We need a cover that closes a drone's outer arm link from below and carries its landing leg; 200,000 a year.

Datum: the elbow axis at the link's lower rim; x to the rotor, z up. The arm folds toward -y.

- Link: 13 wide inside; its end is rounded about the elbow axis, 6.5 in radius inside, but for a square corner at x -4.4 on the +y side; round pod at x 48.5, 21.8 inside, 23.8 outside. Screw bosses, for 1.7 mm tapping screws with 3.2 mm heads, end at z 2.5 at (10.5, 0), and at z 1.2 at (51.9, ±7.0).
- Rubber foot: 2.2 high, top at z -27.5, x 56.3, with a stem 2.5 x 4.7 x 3.
- Lamp lens: 6.4 mm, flange 8, at x 21.5.
- Elbow: 4 mm post; the link's bush ends at z 2.1. A spring ring, 12.6 outside and 8.2 inside, presses upward on a face at z 0.6. With the arm straight, its two teeth point to -45° and 135°. Their tips are 0.4 wide, with flanks 35° off upright, and would rise to z 1.3 if free. They must hold it there and at 134° and 145° of fold.
- Wires: three of 0.7 mm and two of 0.5 mm, to be clamped against a rib at x 10.5, from y -1.5 to the link's -y side, lower edge z 6.0.

A bad landing puts 12 N sideways on the foot.

The landing load decides the joint. At the sole, 12 N x 28 mm gives about 340 N mm. I mould leg and cover in one ABS piece, so no joint lies at the most loaded section. The leg is 9.4 x 6.6 mm there, with walls of about 1 mm, and sees 6 to 9 MPa, depending on the direction. It tapers to 8 x 5.1 mm at the foot and is cored from above, so it draws straight down.

A 21.6 mm lip enters the pod by 2.8 mm and takes the side force. Ribs carry the leg's flanks to it. The two pod screws stand one on each side of the leg, so one always resists tipping.

The elbow end is stepped up over the spring ring. It has three pairs of notches, for straight, 134° and 145°. Steep flanks hold the teeth, and 20° ramps draw the arm home.

The lens sits in a 6.5 mm hole. A rib at x 10.5 leaves 1.0 mm under the link's rib, and the screw there draws the two onto the wires. The two thin wires must lie in the hollows between the three thick ones: the stack is then 1.09 mm high and is squeezed by 0.09 mm. Side by side, all five would be loose. So slight a squeeze has yet to be proved by a pull on the wires of the first arms.

The part in build123d (millimetres):

```python
"""Leg cover B, made as the mirror image of cover A. z = 0 is the underside of the foot, 29.7 below the brief's datum."""

import math
from functools import cache
from build123d import *

WALL = 1.1
THIN = 1.0  # the cover's plate, the leg's walls and the link's sides
DRAFT = 0.6
SKIN_DRAFT = 1
GAP = 0.1  # seams between mouldings
RUN = 0.2  # running play on a diameter
SCREW, SMALL_SCREW = 1.7, 1.4  # tapping screws
CLEAR = {SCREW: 1.9, SMALL_SCREW: 1.6}
HEAD_ROOM = {SCREW: 3.6, SMALL_SCREW: 3.0}
OUTER_L = 48.5
ELBOW_FOLD, FRONT_FOLD = 145, 134  # the two folded positions, in degrees
PIVOT_D = 4
ELBOW_RING = (12.6, 8.2, 1.0)
TOOTH_TOP, TOOTH_FLANK, TOOTH_RISE = 0.4, 35, 0.25
RAMP_ANGLE, RAMP_RISE = 20, 0.2  # draws a link home from 8 degrees off
PEG_ANGLE = 135
ARM_W = 15
ARM_Z0 = 29.7
STOP_L = 5.4
POD_D = 23.8
COVER_SCREW, COVER_SEAT_Z, ARM_LAMP_X = (10.5, 0), 31.2, 21.5
SOLE_SCREW_R, SOLE_SCREW_ANGLE, SOLE_SEAT_Z, SOLE_LIP_Z = 7.8, 64, 29.9, 32.5  # a screw on each side of the leg
DETENT_Z, BUSH_Z = 30.3, 31.8  # the cover's notched face, and the end of the bush that backs it
SOLE_Z, FOOT_H = 28.4, 2.2
LEG = [(4.5, -4.7, 1.4), (10.2, -4.7, 1.5), (11.4, 0, 9), (10.2, 4.7, 1.5), (4.5, 4.7, 1.4)]
LEG_DRAFT = 1.6
FOOT_X = 7.8
FOOT_STEM = (2.6, 4.8, 3)
LENS_D = 6.4


def polar(r, angle, about=(0, 0)):
    return about[0] + r * math.cos(math.radians(angle)), about[1] + r * math.sin(math.radians(angle))


def slope(angle):
    return math.tan(math.radians(angle))


def box(x0, x1, y0, y1, r=0):
    return [(x0, y0, r), (x1, y0, r), (x1, y1, r), (x0, y1, r)]


def centred(w, h, r=0, at=(0, 0)):
    return box(at[0] - w / 2, at[0] + w / 2, at[1] - h / 2, at[1] + h / 2, r)


def flipped(corners):
    return [(-c[0], *c[1:]) for c in reversed(corners)]


def both_sides(corners):
    """The corners of the +x side, and their mirror images."""
    return [*corners, *flipped(corners)]


def bends(corners):
    """Each corner (x, y, radius) of an outline, with the directions into and out of it."""
    spots = [Vector(*c[:2]) for c in corners]
    for k, c in enumerate(corners):
        yield spots[k], (spots[k] - spots[k - 1]).normalized(), (spots[(k + 1) % len(spots)] - spots[k]).normalized(), c[2] if len(c) > 2 else 0


def inset(corners, by):
    """An anticlockwise outline moved inward."""
    moved = []
    for spot, a, b, r in bends(corners):
        spot += Vector(-a.Y - b.Y, a.X + b.X) * by / (1 + a.dot(b))
        r = r and r - math.copysign(1, a.cross(b).Z) * by
        moved.append((spot.X, spot.Y, r if r > 0.25 else 0))
    return moved


def outline(corners, plane=Plane.XY):
    """A sketch of lines and corner radii."""
    with BuildSketch(plane) as sketch:
        with BuildLine():
            ends = []
            for spot, a, b, r in bends(corners):
                turn = math.acos(max(-1, min(1, a.dot(b))))
                ends.append((spot - a * r * math.tan(turn / 2), spot + b * r * math.tan(turn / 2)))
                if r:
                    ThreePointArc(ends[-1][0], spot + (b - a).normalized() * r * (1 / math.cos(turn / 2) - 1), ends[-1][1])
            for before, after in zip(ends, ends[1:] + ends[:1]):
                if (before[1] - after[0]).length > 1e-6:
                    Line(before[1], after[0])
        make_face()
    return sketch.sketch


def prism(corners, z0, z1, taper=0, plane=Plane.XY):
    """An outline at z0 extruded to z1, narrowing by the taper."""
    way = plane.z_dir * math.copysign(1, z1 - z0)
    with BuildPart() as part:
        extrude(outline(corners, plane.offset(z0)), abs(z1 - z0), dir=way)
        if taper:
            draft([f for f in part.faces() if abs(f.normal_at().dot(way)) < 0.01], Plane(plane.offset(z0).origin, z_dir=way), taper)
    return part.part


def pad(corners, z0, z1, taper=0, plane=Plane.XY):
    add(prism(corners, z0, z1, taper, plane))


def pocket(corners, z0, z1, taper=0, plane=Plane.XY):
    add(prism(corners, z0, z1, taper, plane), mode=Mode.SUBTRACT)


def posts(spots, d, z0, z1, taper=0, plane=Plane.XY, mode=Mode.ADD):
    """Round bosses of diameter d at z0, narrowing toward z1."""
    height, foot = abs(z1 - z0), (Align.CENTER, Align.CENTER, Align.MIN)
    with Locations(*[Plane(plane.from_local_coords((*s[:2], z0)), plane.x_dir, plane.z_dir * (z1 - z0)) for s in spots]):
        if taper:
            Cone(d / 2, d / 2 - height * slope(taper), height, align=foot, mode=mode)
        else:
            Cylinder(d / 2, height, align=foot, mode=mode)


def holes(spots, d, z0, z1, taper=0, plane=Plane.XY):
    posts(spots, d, z0, z1, taper, plane, Mode.SUBTRACT)


def turned(profile, at=(0, 0), mode=Mode.ADD):
    """A profile (r, z) revolved about an upright axis."""
    revolve(outline(profile, Plane.XZ).moved(Location((*at, 0))), Axis((*at, 0), (0, 0, 1)), mode=mode)


OVER = 70


def radial(section, at, angle, r0, r1):
    """A section (across, z) drawn out along a radius."""
    return prism(section, r0, r1, plane=Plane((*at, 0), (*polar(1, angle + 90), 0), (*polar(1, angle), 0)))


def notches(ring, at, angles, z, way):
    """Seats for a detent ring's two teeth: steep flanks that hold, and ramps that lead in."""
    shoulder = TOOTH_TOP / 2 + TOOTH_RISE * slope(TOOTH_FLANK)
    half = [(TOOTH_TOP / 2 - 0.05 * slope(TOOTH_FLANK), RAMP_RISE + TOOTH_RISE + 0.05), (shoulder, RAMP_RISE), (shoulder + (RAMP_RISE + 0.05) / slope(RAMP_ANGLE), -0.05)]
    section = [(across, z + way * depth) for across, depth in both_sides(half)]
    for angle in (a + opposite for a in angles for opposite in (0, 180)):
        add(radial(section, at, angle, ring[1] / 2 - 0.3, ring[0] / 2 + 0.7), mode=Mode.SUBTRACT)


POD = (OUTER_L, 0)
ARM = [(-STOP_L, -ARM_W / 2), (OUTER_L, -ARM_W / 2), (OUTER_L, ARM_W / 2), (-ARM_W, ARM_W / 2, ARM_W / 2), (-STOP_L, ARM_W / 2 - (ARM_W - STOP_L) * 4 / 3)]
SOLE_SCREWS = [polar(SOLE_SCREW_R, side * SOLE_SCREW_ANGLE, POD) for side in (1, -1)]
CLAMP_X, CLAMP_Z, CLAMP_GAP = COVER_SCREW[0], 35.2, 1.0  # two jaws that the cover's screw draws onto the wires


@cache
def make_leg_cover_a():
    top, sole_r, pip = ARM_Z0 + THIN, POD_D / 2 - 0.3, PEG_ANGLE - 90
    leg = [(OUTER_L + x, y, r) for x, y, r in LEG]
    lip_d, flank, step = POD_D - 2 * THIN - RUN, LEG[-1][1], ELBOW_RING[0] / 2 + 0.8
    with BuildPart() as part:
        pad(inset(ARM, THIN + GAP), ARM_Z0, top)
        pocket(box(OUTER_L - 7, OVER, -ARM_W, ARM_W), ARM_Z0, top)
        turned([(0, SOLE_Z), (sole_r - 0.1, SOLE_Z), (sole_r + 0.1, SOLE_Z + 0.5), (sole_r + 0.1, ARM_Z0), (0, ARM_Z0)], POD)
        pad(leg, SOLE_Z, FOOT_H, LEG_DRAFT)
        # Leg cored from above, and the foot's socket
        pocket([(x, y, r + 0.6) for x, y, r in inset(leg, THIN)], ARM_Z0, FOOT_H + FOOT_STEM[2] + 0.2 + THIN, LEG_DRAFT)
        pocket(centred(*FOOT_STEM[:2], 0.5, (OUTER_L + FOOT_X, 0)), FOOT_H, FOOT_H + FOOT_STEM[2] + 0.2, DRAFT)
        # The sole's lip enters the pod, and ribs carry the leg's flanks to it and to the two screws
        with BuildPart():
            posts([POD], lip_d, ARM_Z0, SOLE_LIP_Z, DRAFT)
            holes([POD], lip_d - 2 * WALL, ARM_Z0, SOLE_LIP_Z, -DRAFT)
            pad(box(OUTER_L + LEG[0][0], OUTER_L + lip_d / 2 - 1.6, -flank - RUN, flank + RUN), ARM_Z0, SOLE_LIP_Z, DRAFT)
            pocket(box(OUTER_L, OVER, THIN - flank - 0.05, flank - THIN + 0.05), ARM_Z0, SOLE_LIP_Z, -DRAFT)
            pocket([(0, 0), polar(ARM_W, -135, POD), POD, polar(ARM_W, 135, POD)], ARM_Z0, SOLE_LIP_Z, -DRAFT)
        # Screw seats, wire clamp and lamp
        for spots, seat, face in (([COVER_SCREW], COVER_SEAT_Z, ARM_Z0), (SOLE_SCREWS, SOLE_SEAT_Z, SOLE_Z)):
            posts(spots, HEAD_ROOM[SCREW] + 2, ARM_Z0, seat + THIN)
            holes(spots, HEAD_ROOM[SCREW], face, seat)
            holes(spots, CLEAR[SCREW], seat, seat + THIN)
        pad(box(CLAMP_X - THIN / 2, CLAMP_X + THIN / 2, 2.3, ARM_W / 2 - THIN - 0.3), CLAMP_Z - CLAMP_GAP / 2, top, -SKIN_DRAFT)
        holes([(ARM_LAMP_X, 0)], LENS_D + GAP, ARM_Z0, top)
        # The elbow end is stepped over the detent ring, and notched for straight, 134 and 145 degrees
        add(prism(inset(ARM, THIN + GAP), top, BUSH_Z) & prism(box(-ARM_W, step + THIN, -ARM_W, ARM_W), top, BUSH_Z))
        pocket(box(-ARM_W, step, -ARM_W, ARM_W), ARM_Z0, DETENT_Z)
        holes([(0, 0)], PIVOT_D + RUN, ARM_Z0, BUSH_Z)
        notches(ELBOW_RING, (0, 0), (pip, pip - FRONT_FOLD, pip - ELBOW_FOLD), DETENT_Z, 1)
    return part.part


with BuildPart() as part:
    add(make_leg_cover_a().mirror(Plane.XZ))

result = part.part
```
